At the top of a field robot's mast sits a satellite antenna, and this part is its seat and the metal ground plane under it. The mast is an upright aluminium tube, 20 mm outside and 16 mm inside, and its axis is the datum. The antenna is 84 mm across and weighs 0.14 kg. It has four M4 threads in its underside, 8 mm deep, on a 72 mm circle. Two cable sockets, each 6 mm across, stick 10 mm down from it, 4 mm to each side of the axis, and their leads run down inside the tube. Rain and sun reach every side, and a branch may push on the rim with 100 N. Thirty are needed a year.

A flat round plate does both jobs, so it is only laser-cut, from 5052-H32, which welds well to the tube.

At 90 mm it stands 3 mm out all round the antenna, whose edge is thus backed by metal all round and takes fewer knocks.

The thickness follows from the branch. A push of 100 N at the rim, 45 mm out, makes 4.5 Nm where the plate meets the tube. Round a 20 mm circle, 3 mm of plate bears up to 6 × 4,500 / (π × 10 × 3²) = 95 MPa. That is about the yield beside the weld, so a hard push may leave a slight bend.

The centre hole is 16 mm, like the tube's bore. The two sockets span 14 mm and pass through it, and a 2 mm ring of plate lies on the tube's end for the weld.

Four 4.5 mm holes on the 72 mm circle take the antenna's screws from below. They are far enough from the tube for a key, and an M4 × 10 screw reaches 7 mm into the 8 mm threads.

The model, in FreeCAD:

```python
"""Mast plate. The antenna's seat and ground plane"""

import FreeCAD as App
import Part
from FreeCAD import Vector
from math import cos, radians, sin


def ring_of(count, circle, first=0):
    """Points evenly spaced on a bolt circle."""
    return [(circle / 2 * cos(radians(first + 360 * k / count)), circle / 2 * sin(radians(first + 360 * k / count))) for k in range(count)]


CLEAR = {3: 3.4, 4: 4.5, 5: 5.5, 6: 6.6, 8: 9, 10: 11, 16: 17.5}
MAST_BORE = 16
MAST_PLATE_D = 90
MAST_PLATE_T = 3
ANTENNA_SCREWS = ring_of(4, 72, 45)
ORIGIN = [(0, 0)]


def holes(shape, points, d, depth):
    """Plain holes along the plane's normal."""
    return shape.cut([Part.makeCylinder(d / 2, depth, Vector(x, y, 0)) for x, y in points])


plate = Part.makeCylinder(MAST_PLATE_D / 2, MAST_PLATE_T)
plate = holes(plate, ORIGIN, MAST_BORE, MAST_PLATE_T)
plate = holes(plate, ANTENNA_SCREWS, CLEAR[4], MAST_PLATE_T)

result = plate
Part.show(result)
```
